Hand grip, belt pulley and scale hub in one: that's the part. Distances run rearward from its front end.

A T5 belt, 25 wide, runs on 76 teeth centred at 13.5. The part slides from the rear over a 420 steel thimble of 104.95, which ends at 41.4 and has a 104 track, 6 wide, at 13.5. It must pass 10 Nm to the thimble at any angle, and be released to reset zero. Behind the thimble, a still retaining ring of 85.8 reaches to 44.9, on a still body of 79.95.

A scale band of 100 bore sits at 45 to 56.6, held by set screws. Under it, at 50.8, a radial brake pad slides: shank 4.9, head 7.1. A 6.6 mm coil spring under the head stands on a seat at radius 43. A still flange starts at 57. Air, 250 °C bakes, 150 a year.

It has to stay a close fit on the thimble through a bake, so it is of the same 420 steel. It is turned, hobbed, cross drilled and polished.

The teeth are 27 wide and 120.1 over their tips. Their gaps end at 117.6, above the 114 grip, so the hob runs out without touching it. Four M5 set screws pass between belt and track in the middle of the teeth. Each carries 10 / 0.052 / 4 = 48 N. The holes are spot-faced, and the screws end at radius 58, below the gaps' floor at 58.8, so the belt clears them.

Behind the thimble a bore of 88 clears the retaining ring. The hub then closes in to 81, half a millimetre off the body, which leaves metal to guide the pad. Its radial hole is stepped: 5 mm guides the shank, and 7.2 from radius 43 outward houses spring and head. The hub is 99.95 outside for the band.

The part in build123d (millimetres):

```python
"""Pulley."""

from build123d import *

OUTSIDE_D = 114
EDGE = 0.3  # broken edges
FIT = 0.05  # slip fits; it comes off the inner piece
M5 = 5
FLANGE_T = 17.4
NOSE_AT, NOSE_D, THIMBLE_L = FLANGE_T + 40, 105, 60
THIMBLE_END_AT = NOSE_AT + THIMBLE_L
PULLEY_AT, TEETH_W, PULLEY_D, TEETH = 76, 27, 120.1, 76
GAP_W, GAP_DEPTH, GAP_FLANK, TIP_R = 2.96, 1.25, 25, 0.6
DRIVE_ANGLE = 30
DRIVE_SCREWS = 4
DRIVE_SPOT_D = 6
DRIVE_SPOT_DEPTH = 2
HUB_D, HUB_BORE, HUB_L, SPRING_ROOM_D, SPRING_ROOM_L, WEB_PLAY = 100, 81, 11, 88, 4.6, 0.6
BAND_AT = 121
BAND_W = 11.6
BRAKE_AT = BAND_AT + BAND_W / 2
VEE_D = 75
GUIDE_D, POCKET_D, POCKET_R = 5, 7.2, 43  # the pad's stepped hole in the hub


def section(points):
    """Half section of a turned piece, from (diameter, z) corners."""
    with BuildSketch(Plane.XZ) as half:
        Polygon(*[(d / 2, z) for d, z in points], align=None)
    return half.sketch


def rims(builder, *diameters):
    """The circular edges of these diameters, from low z to high."""
    circles = builder.edges().filter_by(GeomType.CIRCLE).sort_by(Axis.Z)
    return [e for e in circles if any(abs(2 * e.radius - d) < 0.01 for d in diameters)]


def radial(r, z, angle=0):
    """A place on a radius, with its z axis pointing outward."""
    return Rot(0, 0, angle) * Pos(r, 0, z) * Rot(0, 90, 0)


def cross_holes(d, r0, r1, z, angles):
    """Radial holes between two radii."""
    with Locations([radial((r0 + r1) / 2, z, a) for a in angles]):
        Cylinder(d / 2, r1 - r0, mode=Mode.SUBTRACT)


def spaced(count, offset=0):
    """Even angles round the axis, starting at this part of a pitch."""
    return [(i + offset) * 360 / count for i in range(count)]


r, web_at, room_at = PULLEY_D / 2, THIMBLE_END_AT + WEB_PLAY, THIMBLE_END_AT + SPRING_ROOM_L
with BuildPart() as pulley:
    revolve(section([(d, z - PULLEY_AT) for d, z in [
        (NOSE_D, PULLEY_AT), (OUTSIDE_D, PULLEY_AT), (OUTSIDE_D, BAND_AT), (HUB_D - FIT, BAND_AT),
        (HUB_D - FIT, BAND_AT + HUB_L), (HUB_BORE, BAND_AT + HUB_L), (HUB_BORE, room_at),
        (SPRING_ROOM_D, room_at), (SPRING_ROOM_D, web_at), (NOSE_D, web_at)]]), Axis.Z)
    chamfer([rims(pulley, NOSE_D)[0], rims(pulley, OUTSIDE_D)[-1], *pulley.faces().sort_by(Axis.Z)[-1].edges()], EDGE)
    with BuildSketch() as teeth:
        Circle(r)
        with PolarLocations(r - GAP_DEPTH / 2, TEETH):
            Trapezoid(GAP_W, GAP_DEPTH, 90 - GAP_FLANK, rotation=90, mode=Mode.SUBTRACT)
        fillet(teeth.vertices().filter_by(lambda v: Vector(v).length > r - GAP_DEPTH / 2), TIP_R)
        Circle(OUTSIDE_D / 2, mode=Mode.SUBTRACT)
    extrude(amount=TEETH_W)
    with Locations([radial(r, TEETH_W / 2, a) for a in spaced(DRIVE_SCREWS)]):
        CounterBoreHole(M5 / 2, DRIVE_SPOT_D / 2, DRIVE_SPOT_DEPTH, r / 2)
    cross_holes(GUIDE_D, VEE_D / 2, HUB_D, BRAKE_AT - PULLEY_AT, [-DRIVE_ANGLE])
    cross_holes(POCKET_D, POCKET_R, HUB_D, BRAKE_AT - PULLEY_AT, [-DRIVE_ANGLE])

result = pulley.part
```
